We need the member that joins a track unit to the side of a 175 kg tracked slope mower. Measure from the nose, the ground and the outer face of the chassis side, a flat 4 mm plate.

Three upright brackets, 8 to 10 mm thick, come in from the track unit at 312, 527 and 683 mm behind the nose. They stand from 165 to 205 mm above ground, and their inner ends can be cut to suit. The track's middle is 98 mm out from the chassis face.

Half the weight, 860 N, pushes up there. Turning or working on a bank adds 1,200 N sideways at the ground, either way. Together that is about 300 N m of twist about your part's length.

You have 36 mm outward, and from 30 to 730 mm behind the nose. Mud and wet grass. 800 a year.

Twist settles the section. In a closed 30 × 40 tube with a 2 mm wall, all 300 N m at one place gives 300,000 / (2 × 28 × 38 × 2) = 70 MPa. An open channel of about the same size and wall would see over 2,000 MPa, so it is out.

The 40 mm height matches the brackets, which then weld along almost their full edge. The 30 mm width leaves 6 mm to the track unit.

It is S235 tube, sawn square to 661 mm, with no holes or end work. It runs from 55 to 716 mm behind the nose. That carries it past the last bracket with 14 mm left before the rear limit, and its front length stiffens the lower part of the chassis plate. The flat 40 mm face lies against that plate for long welds. Powder coat protects the outside. The inside is bare, and through open ends mud and wet grass would get in and rust the 2 mm wall, so a plastic plug for 30 × 40 × 2 tube shuts each end. Both are pushed in after coating. The rear one goes in before anything is fitted behind the rail: its 5 mm head leaves 9 of the 14 mm there, but the whole plug is about 18 mm long and wouldn't pass.

CAD program (OpenSCAD, mm):

```openscad
// Side rail. x runs rearward from its front end, 55 mm behind the nose; y = z = 0 is the middle of its section, 15 mm out from the chassis face and 185 mm above ground.

$fn = 96;

rail_x = [55, 716];
rail_w = 30;
rail_h = 40;
wall = 2;
corner_r = 3;
rail_length = rail_x[1] - rail_x[0];  // takes the track unit's twist; a plastic plug shuts each end after coating

module rounded_rectangle(w, h, r) {
    offset(r = r)
        square([w - 2 * r, h - 2 * r], center = true);
}

module tube(w, h, wall, r, length) {
    rotate([90, 0, 90])
        linear_extrude(height = length)
            difference() {
                rounded_rectangle(w, h, r);
                rounded_rectangle(w - 2 * wall, h - 2 * wall, r - wall);
            }
}

tube(rail_w, rail_h, wall, corner_r, rail_length);
```
